A battery toy needs a door under its two R20 cells, which together weigh 180 g and rest on it. Measured from the middle of the hinge pin (1.5 mm across), with x toward the free edge and z up, the opening runs from x = -1.5 to 68 mm and y = -35.6 to 35.6 mm; the table is at z = -1.25 mm. The battery box stops the closed door's upper face at z = 1.1 mm, and a turning catch passes under the free edge from x = 64 mm outward, within 3 mm of y = 0, with its top at z = 0.75 mm. The base's own hinge loops fill y = 23 to 29 mm on both sides. The owner opens the door by hand, through 150°, in dry rooms; 50,000 are needed a year.

The load is small: 180 g is 1.8 N. A plate of 0.3 mm steel, 66.3 mm from edge to edge and 70.7 mm wide, sags about 0.2 mm under it if both edges are held. So a flat blank is enough, and tin plating keeps it bright.

The hinge comes from the same sheet. Two tongues 6 mm wide are curled round the pin with a 1.6 mm bore, which leaves 0.1 mm of play. They sit just inside the base's loops, 0.2 mm away, and so locate the door along the pin. Their outside radius of 1.1 mm stays 0.15 mm clear of the table.

The plate is 0.2 mm short of the opening at the free edge and 0.25 mm at each side. Its lower face lies 0.05 mm above the catch, which can therefore turn freely. A notch of 3 mm radius at y = 14 mm, clear of the catch, takes a fingernail. Blanking and curling run in one progressive tool.

The model, in build123d:

```python
"""Battery door. About its hinge pin."""

import math
from build123d import *

T = 0.3
PIN_D = 1.5
KNUCKLE_W = 6
CURL = 290
FIELD_Z = 2.0
BAY_W = 66
BAY_L = 70.4
DOOR_PLAY = 0.05
DOOR_TOP = FIELD_Z + DOOR_PLAY + T
DOOR_X, DOOR_Z, DOOR_KNUCKLE = -BAY_W / 2 - 2, FIELD_Z - PIN_D / 2, 26


def polar(centre, radius, angle):
    return (centre[0] + radius * math.cos(math.radians(angle)), centre[1] + radius * math.sin(math.radians(angle)))


X = Vector(1, 0, 0)
Z = Vector(0, 0, 1)


def bent(points, radius, t=T):
    """Section of a strip whose middle line runs through points; radius is inside each bend."""
    points = [Vector(*p) for p in points]
    ways = [(b - a).normalized() for a, b in zip(points, points[1:])]
    left = [Vector(-w.Y, w.X) for w in ways]
    radii = radius if isinstance(radius, list) else [radius] * len(points)
    edges = [Edge.make_line(p + n * t / 2, p - n * t / 2) for p, n in ((points[0], left[0]), (points[-1], left[-1]))]
    for side in (t / 2, -t / 2):
        last = points[0] + left[0] * side
        for k in range(1, len(points) - 1):
            back = (radii[k - 1] + t / 2) * math.tan(math.radians(ways[k - 1].get_angle(ways[k])) / 2)
            start, end = points[k] - ways[k - 1] * back + left[k - 1] * side, points[k] + ways[k] * back + left[k] * side
            if (start - last).length > 1e-6:
                edges.append(Edge.make_line(last, start))
            edges.append(Edge.make_tangent_arc(start, ways[k - 1], end))
            last = end
        edges.append(Edge.make_line(last, points[-1] + left[-1] * side))
    return Face(Wire(edges))


def sector(inner, outer, start, end, centre=(0, 0)):
    """Part of a ring, between two angles."""
    arcs = [Edge.make_three_point_arc(*(polar(centre, r, a) for a in (start, (start + end) / 2, end))) for r in (inner, outer)]
    return Face(Wire(arcs + [Edge.make_line(polar(centre, inner, a), polar(centre, outer, a)) for a in (start, end)]))


def swept(section, site, width):
    """A section drawn in (way, fold) at a site, given its width."""
    at, way, fold = site
    plane = Plane(at, x_dir=way, z_dir=way.cross(fold))
    return Solid.extrude(plane.offset(-width / 2) * section, plane.z_dir * width)


def knuckle(site, folded=True, bore=PIN_D, width=KNUCKLE_W, root=T):
    """A tongue curled round a hinge pin."""
    radius = bore / 2 + T / 2
    if not folded:
        return swept(bent([(-root, 0), (math.radians(CURL) * radius, 0)], 0), site, width)
    return swept(sector(bore / 2, bore / 2 + T, -90, CURL - 90, (0, radius)), site, width).fuse(swept(bent([(-root, 0), (0, 0)], 0), site, width))


level, width = DOOR_TOP - T / 2 - DOOR_Z, BAY_W / 2 - DOOR_X - 1.7
with BuildPart() as door:
    with BuildSketch(Plane.XY.offset(level - T / 2)):
        with Locations((1.5 + width / 2, 0)):
            RectangleRounded(width, BAY_L + 0.3, 1)
        with Locations((1.5 + width, 14)):  # for a fingernail
            Circle(3, mode=Mode.SUBTRACT)
    extrude(amount=T)
    add([knuckle(((0, s * (DOOR_KNUCKLE - KNUCKLE_W - 0.2), level), -X, -Z), bore=PIN_D + 2 * DOOR_PLAY, root=2) for s in (-1, 1)])

result = door.part
```
